Inside a robot's tilting wrist, one short shaft carries the tool's drive along the tilt axis. Take the wrist centre as zero and measure outward.

At the inner end it drives a face gear of 48 teeth, module 1.5, 20°, at a ratio of 48:22. That gear's teeth lie between radii of 34.5 and 39 mm, and their root plane is 18.4 mm from our shaft's axis. Two 17 × 30 × 7 mm bearings sit at 44 to 51 mm and 72 to 79 mm.

The driving gear's hub fills 79.5 to 107.3 mm, with a 14 mm bore and a 5 mm keyway. It must not creep outward. The tool axis peaks at 30 Nm and reverses constantly, in grease. Quantity: 3,000 a year.

The shaft sees 30 × 22/48 = 13.8 Nm. I make pinion and shaft in one piece, because any joint between them would add play on a reversing drive.

The 22 teeth run from 34 to 41 mm and so cover the mating face at both edges, save for a 0.5 mm corner that the chamfer on their tips takes at the inner one. A 20 mm collar stops the inner bearing, and one 17 mm journal serves both bearings. The tail drops to 14 mm, and its step locates the driving gear through a shim.

The key seat is 3 mm deep. Even an 11 mm core there carries only 16 × 13,800 / (π × 11³) = 53 MPa. The tail ends at 106.5 mm, 0.8 mm inside the hub, so a washer and an M5 screw in its end pull the gear home.

It is turned from 16MnCr5, hobbed, and case-hardened except at the thread, which would turn brittle. Grinding finishes it. No grinding wheel can leave a sharp inside corner, and a radius at 79 mm could hold the shim off its step. So at 44 and 79 mm a groove is turned into the smaller diameter, 1 mm wide and 0.2 mm deep, and the wheel runs out in it. The tail keeps 13.6 mm there, more than the core at the key seat.

The model, in build123d:

```python
"""Cross shaft."""

import math
from collections import namedtuple
from build123d import *

Thread = namedtuple("Thread", "pitch drill clear head key")
METRIC = {3: Thread(0.5, 2.5, 3.4, 5.5, 2.5), 4: Thread(0.7, 3.3, 4.5, 7, 3), 5: Thread(0.8, 4.2, 5.5, 8.5, 4),
          6: Thread(1, 5, 6.6, 10, 5), 8: Thread(1.25, 6.8, 9, 13, 6), 10: Thread(1.5, 8.5, 11, 16, 8),
          12: Thread(1.75, 10.2, 14, 18, 10), 16: Thread(2, 14, 18, 24, 14)}
LEAD_IN = 0.5
CROSS_BEARINGS = (44, 72)
B6903 = (17, 30, 7)
Gear = namedtuple("Gear", "module teeth shift topped", defaults=(0, 0))  # topped: modules turned off the tips
OFFSET_PINION, CROSS_PINION = Gear(1.5, 10, 0.4, 0.1), Gear(1.5, 22)
BACKLASH = 0.08
X = Vector(1, 0, 0)
Z = Vector(0, 0, 1)
Holes = namedtuple("Holes", "plane points d depth sink", defaults=(None,))  # sink: counterbore diameter and depth
Tapped = namedtuple("Tapped", "plane points d depth fine", defaults=(None,))  # fine: pitch, if not coarse
Reamed = namedtuple("Reamed", "plane points d depth")
Bore = namedtuple("Bore", "plane d depth mouth at", defaults=(0, (0, 0)))  # mouth: depth of its lead-in
Pocket = namedtuple("Pocket", "plane sketch depth")


def facing(origin, way):
    """The plane that looks along way; on upright faces its y points up."""
    return Plane(origin, x_dir=X if abs(way.Z) > 0.99 else Z.cross(way), z_dir=way)


def polar(radius, angle):
    return radius * math.cos(math.radians(angle)), radius * math.sin(math.radians(angle))


def outline(points, plane=Plane.XY):
    """A polygon; a third number rounds that corner."""
    area = sum(a[0] * b[1] - a[1] * b[0] for a, b in zip(points, [*points[1:], points[0]]))
    with BuildSketch() as sketch:
        Polygon(*[point[:2] for point in points][::1 if area > 0 else -1], align=None)
        for x, y, radius in (point for point in points if len(point) > 2):
            fillet(sketch.vertices().sort_by_distance((x, y, 0))[0], radius)
    return plane * sketch.face()


def chamfered(points):
    """A half section (radius, z); a third number chamfers that corner."""
    out = []
    for before, here, after in zip([points[-1], *points], points, [*points[1:], points[0]]):
        if len(here) == 2:
            out.append(here)
            continue
        for other in (before, after):
            share = here[2] / math.dist(here[:2], other[:2])
            out.append((here[0] + (other[0] - here[0]) * share, here[1] + (other[1] - here[1]) * share))
    return out


def turn(points, plane=Plane.XY, mode=Mode.ADD):
    """Revolves a half section about the plane's normal."""
    revolve(plane * outline(chamfered(points), Plane.XZ), Axis(plane.origin, plane.z_dir), mode=mode)


def pitch_of(tapped):
    return tapped.fine or METRIC[tapped.d].pitch


def tap_drill(tapped):
    """Diameter and full depth of the hole under a thread."""
    return tapped.d - tapped.fine if tapped.fine else METRIC[tapped.d].drill, tapped.depth + 2 * pitch_of(tapped)


def ream_drill(reamed):
    """Diameter and full depth of the hole that is reamed."""
    return reamed.d - 0.2, reamed.depth + 0.7


def hole_section(feature):
    r, depth = feature.d / 2, feature.depth
    if isinstance(feature, (Tapped, Reamed)):
        drill, deep = tap_drill(feature) if isinstance(feature, Tapped) else ream_drill(feature)
        side = [(r, 0), (r, -depth), (drill / 2, -depth), (drill / 2, -deep)]
    elif isinstance(feature, Bore) and feature.mouth is not None:
        side = [(r + LEAD_IN, -feature.mouth), (r, -feature.mouth - LEAD_IN), (r, -depth)]
    elif isinstance(feature, Holes) and feature.sink:
        side = [(feature.sink[0] / 2, 0), (feature.sink[0] / 2, -feature.sink[1]), (r, -feature.sink[1]), (r, -depth)]
    else:
        side = [(r, 0), (r, -depth)]
    return [(0, side[0][1]), *side, (0, side[-1][1])]


def machine(*features):
    """Cuts pockets, bores and hole patterns into the piece that is being built."""
    for feature in features:
        if isinstance(feature, Pocket):
            extrude(feature.plane * feature.sketch, feature.depth, dir=-feature.plane.z_dir, mode=Mode.SUBTRACT)
            continue
        hole = Solid.revolve(outline(hole_section(feature), Plane.XZ), 360, Axis.Z)
        with Locations(feature.plane), Locations(*([feature.at] if isinstance(feature, Bore) else feature.points)):
            add(hole, mode=Mode.SUBTRACT)


def tip_radius(gear):
    return gear.module * (gear.teeth / 2 + 1 + gear.shift - gear.topped)


def root_radius(gear):
    return gear.module * (gear.teeth / 2 - 1.25 + gear.shift)


def half_tooth(gear, radius):
    """Half the angle that a tooth spans at this radius, in radians."""
    pressure, pitch = math.radians(20), gear.module * gear.teeth / 2
    local = math.acos(min(pitch * math.cos(pressure) / radius, 1))
    thick = gear.module * (math.pi / 2 + 2 * gear.shift * math.tan(pressure) - BACKLASH / 2)
    return thick / (2 * pitch) + math.tan(pressure) - pressure - math.tan(local) + local


def spur_outline(gear):
    """The outline of a spur gear with a tooth on +x."""
    root, tip, steps = root_radius(gear), tip_radius(gear), 10 if gear in (OFFSET_PINION, CROSS_PINION) else 4
    radii = [root + (tip - root) * k / steps for k in range(steps + 1)]
    with BuildSketch() as sketch:
        with BuildLine():
            edges = []
            for k in range(gear.teeth):
                rising, falling, following = ([Vector(polar(r, 360 * tooth / gear.teeth + side * math.degrees(half_tooth(gear, r)))) for r in radii]
                                              for tooth, side in ((k, -1), (k, 1), (k + 1, -1)))
                edges += [Edge.make_spline(rising), Edge.make_line(rising[-1], falling[-1]),
                          Edge.make_spline(falling[::-1]), Edge.make_line(falling[0], following[0])]
            add(edges)
        make_face()
    return sketch.sketch


def hob(gear, start, end):
    """Cuts a spur gear's tooth gaps into its blank."""
    with BuildSketch(Plane.XY.offset(start)) as gaps:
        Circle(tip_radius(gear) + 1)
        add(spur_outline(gear), mode=Mode.SUBTRACT)
    extrude(gaps.sketch, end - start, dir=Z, mode=Mode.SUBTRACT)


CROSS_SHOULDER = CROSS_BEARINGS[1] + B6903[2]
CROSS_END = 106.5
CROSS_KEY = (5, 20)
CROSS_TAIL = 14
CROSS_TEETH = (34, 41)
RELIEF_WIDTH, RELIEF_DEPTH = 1, 0.2  # of the grooves in which the grinding wheel runs out
CROSS_SHAFT_SECTION = [(0, CROSS_TEETH[0]), (tip_radius(CROSS_PINION), CROSS_TEETH[0], 1), (tip_radius(CROSS_PINION), CROSS_TEETH[1]), (10, CROSS_TEETH[1]), (10, CROSS_BEARINGS[0]),
                       (B6903[0] / 2 - RELIEF_DEPTH, CROSS_BEARINGS[0]), (B6903[0] / 2 - RELIEF_DEPTH, CROSS_BEARINGS[0] + RELIEF_WIDTH),
                       (B6903[0] / 2, CROSS_BEARINGS[0] + RELIEF_WIDTH), (B6903[0] / 2, CROSS_SHOULDER, 0.3),
                       (CROSS_TAIL / 2 - RELIEF_DEPTH, CROSS_SHOULDER), (CROSS_TAIL / 2 - RELIEF_DEPTH, CROSS_SHOULDER + RELIEF_WIDTH),
                       (CROSS_TAIL / 2, CROSS_SHOULDER + RELIEF_WIDTH), (CROSS_TAIL / 2, CROSS_END, LEAD_IN), (0, CROSS_END)]
CROSS_KEY_SEAT = Pocket(facing((CROSS_TAIL / 2, 0, (CROSS_SHOULDER + CROSS_END) / 2), X), SlotOverall(CROSS_KEY[1], CROSS_KEY[0], rotation=90), 3)
CROSS_TAP = Tapped(Plane.XY.offset(CROSS_END), [(0, 0)], 5, 11)

with BuildPart() as shaft:
    turn(CROSS_SHAFT_SECTION)
    hob(CROSS_PINION, *CROSS_TEETH)
    machine(CROSS_KEY_SEAT, CROSS_TAP)

result = shaft.part
```
